A peeler's tubular handle needs its tail closed against dishwater, with a surface to which a hanging loop can be fixed. The tube is bored to 19.0 mm, with a 0.3 mm step 6 mm in from the cap's outer face, and its 0.5 mm thick lip will be rolled inwards over the cap, down to an opening of 16.9 mm. The loop's two ends, of 2.5 mm stainless wire, stand square on the outer face, 6.5 mm either side of the centre, and pull with up to 100 N in all; 300,000 tools are made a year.

Water can't leak through a hole that isn't there, so this is a plain drawn cup and the loop is resistance welded to its face. It is 304 sheet, like the wire in kind, which suits the weld and the dishwasher. The sheet is 0.8 mm thick; the face under a 100 N pull is still to be tested.

The skirt is 19.08 mm across, a press fit of 0.08 mm that seals in the bore, and the cup is 6 mm deep, so its rim lands on the step. The outer corner has a 1.6 mm radius, over which the lip is rolled. This leaves a flat 15.9 mm across, just enough for the wire ends, whose outer edges are 15.5 mm apart.

CAD program (FreeCAD, mm):

```python
"""Rear cap."""

import FreeCAD as App
import Part
from FreeCAD import Vector

SEAT_D = 19  # each seat gives its cap a fit and a shoulder, and thins the lip for rolling
REAR_CAP_R = 1.6
REAR_CAP_T = 0.8
REAR_CAP_H = 6
CAP_TIGHT = 0.08  # the caps seal in their seats as core plugs do
CAP_D = SEAT_D + CAP_TIGHT


def rear_form(height):
    """The outside of the rear cap, its face on z = 0."""
    form = Part.makeCylinder(CAP_D / 2, height, Vector(0, 0, 0))
    rim = min(form.Edges, key=lambda e: e.CenterOfMass.z)
    return form.makeFillet(REAR_CAP_R, [rim]).Solids[0]


form = rear_form(REAR_CAP_H)
t = REAR_CAP_T

top = max(form.Faces, key=lambda f: f.CenterOfMass.z)
result = form.makeThickness([top], -t, 1e-4)
Part.show(result)
```
